- Closes the open end of a sheet-metal housing at a corner of a robot's parcel deck, where hands and parcels pass.
- Datum: housing's end face at x 0, positive outward; z 0 on its top. Sizes in mm.
- Housing: 2 thick aluminium channel, 63 wide, outer skirt 82 high.
- The deck's side wall below is flush at x 16 and ends 0.5 under the skirt.
- Inside, a 51 diameter pulley turns about an axis at z -53 and reaches x 5.5.
- A rail's end reaches x 10, up to z -20, close to the belt-side wall: its face lies 3 inside the housing's belt side.
- Outside that wall a 66 diameter roller turns about the pulley's axis, its end 1.5 from the housing's belt side.
- Loads: knocks and leaning hands.
- No visible fastener on the outside.
- 800 a year.

A rounded corner that is closed on three sides would need several welds in sheet metal. At 800 a year it is moulded in ABS instead, with 2.2 mm walls.

The cap extends the housing by 16 mm, flush with the deck's side. Its top outer edge has a 14 mm radius and the side edges 4 mm, so nothing sharp meets a hand. The walls taper by 0.6° for release. Inside, about 8 mm is left to the pulley and 3 mm to the rail's end. The belt-side wall runs between the rail's face, 0.6 mm away at the closest, and the roller's end, 1.1 mm away.

A tongue 51 mm wide and 2 mm thick reaches 13.5 mm under the housing's top and is bonded there, out of sight. In its mould the cap leans 3°, its top toward the tongue, so that the halves shut on a slope of 3.6° along the upright open edges instead of sliding on each other. The open edge above the tongue leans 6° the other way, which leaves it 3° for release.

CAD program (CadQuery, mm):

```python
"""Housing cap."""

import math
import cadquery as cq

HOUSING_Z = (746, 828)
HOUSING_W = 63
HOUSING_T = 2
END_CAP_L, END_CAP_R, END_CAP_T = 16, 14, 2.2
SHUT_OFF = 3  # degrees to the pull, where a mould's halves shut on each other


def sin(degrees):
    return math.sin(math.radians(degrees))


def cos(degrees):
    return math.cos(math.radians(degrees))


def tan(degrees):
    return math.tan(math.radians(degrees))


HOUSING_H = HOUSING_Z[1] - HOUSING_Z[0]
END_CAP_DRAFT = 0.6
END_CAP_MOUTH = cq.Plane((0, 0, -HOUSING_T), normal=(cos(END_CAP_DRAFT), 0, sin(END_CAP_DRAFT)))  # draft on the open side
END_CAP_BROW = cq.Plane((0, 0, -HOUSING_T), normal=(cos(2 * SHUT_OFF), 0, -sin(2 * SHUT_OFF)))  # and over the tongue, as the cap leans in its mould
TONGUE_X, TONGUE_Z, TONGUE_T, TONGUE_W = (-13.5, 2), -HOUSING_T - 0.05, 2, HOUSING_W - 12


def end_cap_body(wall):
    """The corner cap's outside, or with its wall the room inside it."""
    lean = HOUSING_H * tan(END_CAP_DRAFT)
    back, front = -2 * END_CAP_L, END_CAP_L - wall
    body = (
        cq.Workplane("XY", origin=(0, 0, -HOUSING_H))
        .moveTo((back + front) / 2, 0)
        .rect(front - back, HOUSING_W + lean - 2 * wall)
        .extrude(HOUSING_H + 5, taper=END_CAP_DRAFT)
        .copyWorkplane(cq.Workplane("XY", origin=(0, 0, -wall)))
        .split(keepBottom=True)
    )
    body = body.faces(">Z").edges(">X").fillet(END_CAP_R - wall)
    return (
        body.faces("<Y or >Y")
        .edges()
        .filter(lambda e: e.Center().z > 1 - HOUSING_H and e.Center().x > -1.5 * END_CAP_L)
        .fillet(2 * HOUSING_T - wall)
    )


(tip, root), under, lean = TONGUE_X, TONGUE_Z - TONGUE_T, TONGUE_T * tan(SHUT_OFF)

# tongue that is bonded under the housing's top
tongue = (
    cq.Workplane("XZ")
    .polyline([(tip, under), (root, under), (root + 2 * lean, TONGUE_Z), (tip + lean, TONGUE_Z)])
    .close()
    .extrude(TONGUE_W / 2, both=True)
)

cap = (
    end_cap_body(0)
    .cut(end_cap_body(END_CAP_T))
    .copyWorkplane(cq.Workplane(END_CAP_BROW))
    .split(keepTop=True)
    .copyWorkplane(cq.Workplane(END_CAP_MOUTH))
    .split(keepTop=True)
    .union(tongue)
)

result = cap
```
